A router table stands on four of these; we need 40,000 a year. Datum: the outer corner at the underside of the table top. From there the leg runs down 348 mm vertically to a rubber foot, leaning outward 9° as seen from each side.

On each of the two outward sides, horizontal braces of 1.5 mm steel lie against the inside. They are held by M8 carriage bolts, 25 mm in from the corner line, at 12, 36, 245 and 269 mm down the slope. The bolts' square necks are 8.2 wide and 2.6 long. They must not turn, nor reach through leg and brace together.

Inward from the outer corner at the bottom, the foot's 10 mm stud comes up at (27, 13.5) and a 6 mm bench bolt goes down at (41, 24.5). The foot carries up to 180 N down, 60 N up and 50 N sideways.

Two faces and a sole suggest one folded blank. The leg is DC01 sheet, pierced, blanked, bent and powder coated.

I choose 1.5 mm sheet. With the brace that makes 3.0 mm, so the 2.6 mm neck stays inside and the nut clamps the sheets. Strength is not the limit. The bench bolt's 60 N, 24 mm in from the face, puts about 85 MPa in the 44.5 mm wide bend of the sole, and the steel yields at 140 or more.

Both faces are 50 wide, with the bolts on their centre line in 9 mm square holes that keep the necks from turning. Because the leg leans both ways, the corner is bent 88.6°, not 90.

At the bottom of one face a tab is bent 99° to lie flat on the foot. It has a 10 mm hole for the stud and a 7 mm hole for the bench bolt. The corner bend stops 14 mm short of the bottom so that its punch clears the tab.

The model, in CadQuery:

```python
"""Leg. Origin in the outer corner at the underside of the table top; x runs outward along the face with the tab, y up its 9° slope, z inward."""

from math import acos, cos, degrees, radians, sin, sqrt, tan
import cadquery as cq

DRAFT = 1
BOARD, TABLE_Z = 25, 377
SHEET, BEND_R = 1.5, 1.5
SPLAY = 9
LEG_W = 50
FOOT_T = 4
CORNER_R = 3
TAB_L, TAB_TIP, TAB_HOLE = 31, 14, (21, 10)
BENCH_HOLE = (35, 21)
CORNER_RELIEF = 14  # the corner bend stops short, so that its punch clears the tab
LOWER_DROP = 233
BOLT_DROPS = (12, 36)
BOLT_IN = 25
M6_HOLE = 7
SQUARE = 9
STUD_D = 10
RELIEF = 2.5
UNDER_Z = TABLE_Z - BOARD
LEAN = sin(radians(SPLAY))  # how far a leg's corner runs out for each millimetre down its face
CORNER_BEND = degrees(acos(LEAN**2))
TAB_BEND = 90 + SPLAY
LEG_L = (UNDER_Z - FOOT_T) / cos(radians(SPLAY))


def setback(angle):
    """From the start of a bend to the corner where the two outer faces would meet."""
    return (BEND_R + SHEET) * tan(radians(angle / 2))


def rounded(points):
    """A flat sheet from corners (x, y) or (x, y, radius)."""
    sheet = cq.Workplane("XY").polyline([p[:2] for p in points]).close().extrude(SHEET)
    for x, y, radius in [(*p, 0)[:3] for p in points]:
        if radius:
            corner_edge = cq.selectors.NearestToPointSelector((x, y, SHEET / 2))
            sheet = sheet.edges(corner_edge).fillet(radius)
    return sheet


def fold(start, end, angle):
    """The bend on an edge of flat sheet that lies to its right; also the bend's axis and the plane of its flange."""
    origin = cq.Vector(*start)
    along = cq.Vector(*end) - origin
    edge = cq.Workplane(cq.Plane(origin=origin, xDir=along, normal=cq.Vector(0, 0, 1)))
    hinge = edge.transformed(offset=(0, 0, SHEET + BEND_R))
    bend = (
        edge.transformed(rotate=(90, 0, 0))
        .rect(along.Length, SHEET, centered=False)
        .revolve(angle, (0, SHEET + BEND_R, 0), (1, SHEET + BEND_R, 0))
    )
    flange = hinge.transformed(rotate=(angle, 0, 0)).transformed(offset=(0, 0, -SHEET - BEND_R))
    return bend, hinge, flange


def slope(height, angle=DRAFT):
    return height * tan(radians(angle))


def bolt_holes(corner, drops):
    return [(corner - BOLT_IN + d * LEAN, -d) for d in drops]


def leg_flange(length, toe):
    """One face of a leg: the two ends of the corner bend's edge, then the free corners."""
    bend = setback(CORNER_BEND) * sqrt(1 + LEAN**2)
    return [(LEAN - bend, -1), (length * LEAN - bend, -length), (length * LEAN - LEG_W, -length, toe), (LEAN - LEG_W, -1, CORNER_R)]


LEG_HOLES = bolt_holes(0, [level + d for level in (0, LOWER_DROP) for d in BOLT_DROPS])
LEG_WEB = leg_flange(LEG_L - setback(TAB_BEND), 0)
LEG_WING = leg_flange(LEG_L - slope(SHEET, SPLAY), CORNER_R)
CORNER_EDGE = leg_flange(LEG_L - CORNER_RELIEF, 0)[:2]
TAB_EDGE = ((LEG_WEB[1][0] - RELIEF, LEG_WEB[1][1]), LEG_WEB[2][:2])
TAB_W = TAB_EDGE[0][0] - TAB_EDGE[1][0]
TAB = [(0, 0), (TAB_W - TAB_TIP, TAB_L, CORNER_R), (TAB_W, TAB_L, CORNER_R), (TAB_W, 0)]

corner, hinge, _ = fold(*CORNER_EDGE, CORNER_BEND)
heel, _, sole = fold(*TAB_EDGE, TAB_BEND)

squares = cq.Sketch().push(LEG_HOLES).rect(SQUARE, SQUARE).reset().vertices().fillet(SHEET / 2)
punch = cq.Workplane("XY").placeSketch(squares).extrude(SHEET)

web = rounded(LEG_WEB).cut(punch)
middle = hinge.transformed(rotate=(90 + CORNER_BEND / 2, 0, 0)).plane
wing = rounded(LEG_WING).cut(punch).mirror(middle.zDir, middle.origin)

tab = (
    rounded(TAB)
    .pushPoints([TAB_HOLE])
    .circle(STUD_D / 2)
    .cutThruAll()
    .pushPoints([BENCH_HOLE])
    .circle(M6_HOLE / 2)
    .cutThruAll()
)
tab = cq.Workplane(obj=tab.val().moved(sole.plane.location))

result = web.union(corner).union(wing).union(heel).union(tab)
```
